The cover keeps coolant and chips off a rotary table's motor, air valve and wiring. Datum: housing side face, x outward; y from the motor's axis, positive to the back; z from the sole; mm.

- Housing face: y −59 to 60, z 0 to 179, with M6 threads at y ±52, z 8.5 and 172.5. A gasket takes 0.85.
- Motor: 60 square, centred at z 87, reaching x 118. Its plate is 86 wide, z 11 to 119, to x 10, with 22 radii at the bottom.
- Valve and switches near z 135 reach x 39.
- A conduit box, 62 × 78, sits on the back wall at x 44, z 108. It needs a 46 × 56 opening and four M4 screws on 44 × 67, put in from inside.
- An earth lead needs an M4 thread inside.

Stay within x 135. The cover is drawn off along x. 1,200 a year.

One deep shell, open towards the housing, suits a gravity die: 1,200 a year repay a simple mould, and the core draws straight out along x. I use A356 with 4.5 mm walls and 1.5 degrees of draft.

The flange is 118 × 178.5 mm and takes four M6 screws. The hood is 113 mm wide and ends at x 127, leaving 4.5 mm behind the motor. Its lower corners have 32 mm radii outside and 27.5 mm inside, which clear the motor plate. The top slopes down towards the outer end. Shallow reliefs beside the hood make room for the screws' washers.

The flange is faced, and the conduit opening is milled afterwards, as a side opening would need a slide in the die. A 12 mm boss on the end wall gives the earth screw its thread without piercing the wall.

CAD program (FreeCAD, mm):

```python
"""Cover. The brief's datum (housing side face, motor's axis, sole) lies at x 92, y 75, z 4 here; the axes point the same way."""

from math import cos, radians, sin, tan

import FreeCAD as App
import Part
from FreeCAD import Vector

X, Y, Z = Vector(1, 0, 0), Vector(0, 1, 0), Vector(0, 0, 1)
PITCH = {3: 0.5, 4: 0.7, 5: 0.8, 6: 1, 8: 1.25}
CLEAR = {3: 3.4, 4: 4.5, 5: 5.5, 6: 6.6}
POINT = 0.3  # height of a drill's point, in diameters


def both_sides(corners):
    """One side's corners (y from the motor's axis, which lies at WORM_Y; z; radius), and their mirror images."""
    return [(WORM_Y + side * y, z, r) for side in (1, -1) for y, z, r in corners[::side]]


SOLE = 4
CENTRE_HEIGHT = 105
WORM_Y = 75
AXIS_Z = SOLE + CENTRE_HEIGHT
RIGHT = 92
GASKET_T, GASKET_SQUEEZE = 1, 0.15  # the gasket's free thickness, and how far the screws squeeze it
COVER_X, COVER_END, COVER_WALL, COVER_DRAFT, COVER_EDGE_R = 97.5, 219, 4.5, 1.5, 6.5
COVER_W, COVER_Z, COVER_BOLTS_W, COVER_BOLTS_Z = 118, (5, 183.5), 104, (12.5, 176.5)
HOOD_W, HOOD_FLOOR, HOOD_EAVES, HOOD_RIDGE, RIDGE_W = 113, 8.5, 164, 181, 32
HOOD_CORNERS = both_sides([(HOOD_W / 2, HOOD_FLOOR, 32), (HOOD_W / 2, HOOD_EAVES, 14), (RIDGE_W / 2, HOOD_RIDGE, 20)])
COVER_CORNERS = both_sides([(COVER_W / 2, z, 4) for z in COVER_Z])
HIP_X, HIP_Z = 186, 165
COVER_FACE = RIGHT + GASKET_T - GASKET_SQUEEZE
EARTH_BOSS_D = 12
EARTH_BOSS_H = 9
BOX_X = 136
BOX_Z = 112
BOX_ROOM = (46, 56)
BOX_ROOM_R = 6
BOX_BOLTS = (44, 67)
BOX_WAY = Vector(sin(radians(COVER_DRAFT)), cos(radians(COVER_DRAFT)), 0)
BOX_SEAT = App.Placement(
    Vector(BOX_X, WORM_Y + HOOD_W / 2 - (BOX_X - COVER_X) * tan(radians(COVER_DRAFT)), BOX_Z),
    App.Rotation(BOX_WAY.cross(Z), Z * -1, BOX_WAY, "ZXY"),
)
COVER_HOLES = [Vector(COVER_FACE, WORM_Y + s * COVER_BOLTS_W / 2, z) for z in COVER_BOLTS_Z for s in (-1, 1)]
BOX_HOLES = [BOX_SEAT.multVec(Vector(sx * BOX_BOLTS[0] / 2, sy * BOX_BOLTS[1] / 2, 0)) for sx in (-1, 1) for sy in (-1, 1)]
COVER_EARTH_TAP = Vector(COVER_END - COVER_WALL - EARTH_BOSS_H, WORM_Y, 145)


def drill(at, way, d, depth):
    """A drilled hole with its point."""
    point = Part.makeCone(d / 2, 0.01, POINT * d, at + way * depth, way)
    return Part.makeCylinder(d / 2, depth, at, way).fuse(point).removeSplitter()


def rounded(corners, x, inset=0):
    """A flat outline at x from its corners as (y, z, radius), drawn in by inset."""
    arcs = []
    for i, (y, z, r) in enumerate(corners):
        corner = Vector(x, y, z)
        before = (Vector(x, *corners[i - 1][:2]) - corner).normalize()
        after = (Vector(x, *corners[(i + 1) % len(corners)][:2]) - corner).normalize()
        half = before.getAngle(after) / 2
        inward = (before + after).normalize()
        centre = corner + inward * (r / sin(half))
        points = (corner + before * (r / tan(half)), centre - inward * r, corner + after * (r / tan(half)))
        arcs.append([centre + (p - centre) * ((r - inset) / r) for p in points])
    edges = []
    for arc, following in zip(arcs, arcs[1:] + arcs[:1]):
        edges.append(Part.Arc(*arc).toShape())
        edges.append(Part.LineSegment(arc[2], following[0]).toShape())
    return Part.Wire(edges)


def drafted(corners, x, length, inset=0):
    """A rounded outline drawn out along X, narrowing by the draft."""
    end_inset = inset + length * tan(radians(COVER_DRAFT))
    return Part.makeLoft([rounded(corners, x, inset), rounded(corners, x + length, end_inset)], True, True)


def hood(inset):
    """The hood's outside, or with inset the room in it. It runs on past the flange."""
    past = 20
    core = drafted(
        HOOD_CORNERS,
        COVER_X - past,
        COVER_END - COVER_EDGE_R - COVER_X + past,
        COVER_EDGE_R - past * tan(radians(COVER_DRAFT)),
    )
    hip = Vector(HOOD_RIDGE - HIP_Z, 0, COVER_END - HIP_X).normalize()
    beyond = Part.makeBox(400, 400, 100, Vector(-200, -200, 0))
    beyond.Placement = App.Placement(Vector(COVER_END, WORM_Y, HIP_Z) - hip * COVER_EDGE_R, App.Rotation(Z, hip))
    core = core.cut(beyond).Solids[0]
    return core.makeOffsetShape(COVER_EDGE_R - inset, 1e-4, inter=True)


def cover_outside(face_x):
    """Hood and flange, solid, down to the joint at face_x."""
    body = Part.makeBox(COVER_X - face_x, 300, 300, Vector(face_x, WORM_Y - 150, AXIS_Z - 150))
    body = body.fuse(hood(0))
    # the hood's outline on the flange; the plate's own edges are 300 long
    root = [e for e in body.Edges if abs(e.CenterOfMass.x - COVER_X) < 1e-3 and e.Length < 200]
    body = body.makeFillet(4, root)
    for p in COVER_HOLES:  # room for the washers
        body = body.cut(Part.makeCone(6.5, 7, 5, Vector(COVER_X, p.y, p.z), X))
    return body.common(drafted(COVER_CORNERS, face_x, COVER_END - face_x + 1))


def earth_boss():
    base = COVER_EARTH_TAP + X * EARTH_BOSS_H
    boss = Part.makeCone(EARTH_BOSS_D / 2, EARTH_BOSS_D / 2 - 0.5, EARTH_BOSS_H, base, X * -1)
    boss = boss.fuse(Part.makeCylinder(EARTH_BOSS_D, 1, base, X))  # its root lies in the end wall
    foot = [e for e in boss.Edges if isinstance(e.Curve, Part.Circle) and abs(e.Curve.Radius - EARTH_BOSS_D / 2) < 0.01]
    return boss.makeFillet(2, foot)


cover = cover_outside(COVER_FACE)
cover = cover.cut(hood(COVER_WALL))
cover = cover.fuse(earth_boss()).removeSplitter()

room_depth = COVER_WALL + 2
room = Part.makeBox(*BOX_ROOM, room_depth, Vector(-BOX_ROOM[0] / 2, -BOX_ROOM[1] / 2, 1 - room_depth))
room = room.makeFillet(BOX_ROOM_R, [e for e in room.Edges if abs(e.Length - room_depth) < 1e-3])
cover = cover.cut(room.transformed(BOX_SEAT.toMatrix()))

for p in COVER_HOLES:
    cover = cover.cut(drill(p, X, CLEAR[6], COVER_X - COVER_FACE + 1))
for p in BOX_HOLES:
    cover = cover.cut(drill(p, BOX_WAY * -1, CLEAR[4], COVER_WALL))

# under the thread the drill leaves two pitches for the tap's lead
cover = cover.cut(Part.makeCylinder(4 / 2, 8, COVER_EARTH_TAP, X))
cover = cover.cut(drill(COVER_EARTH_TAP, X, 4 - PITCH[4], 8 + 2 * PITCH[4]))

result = cover
Part.show(result)
```
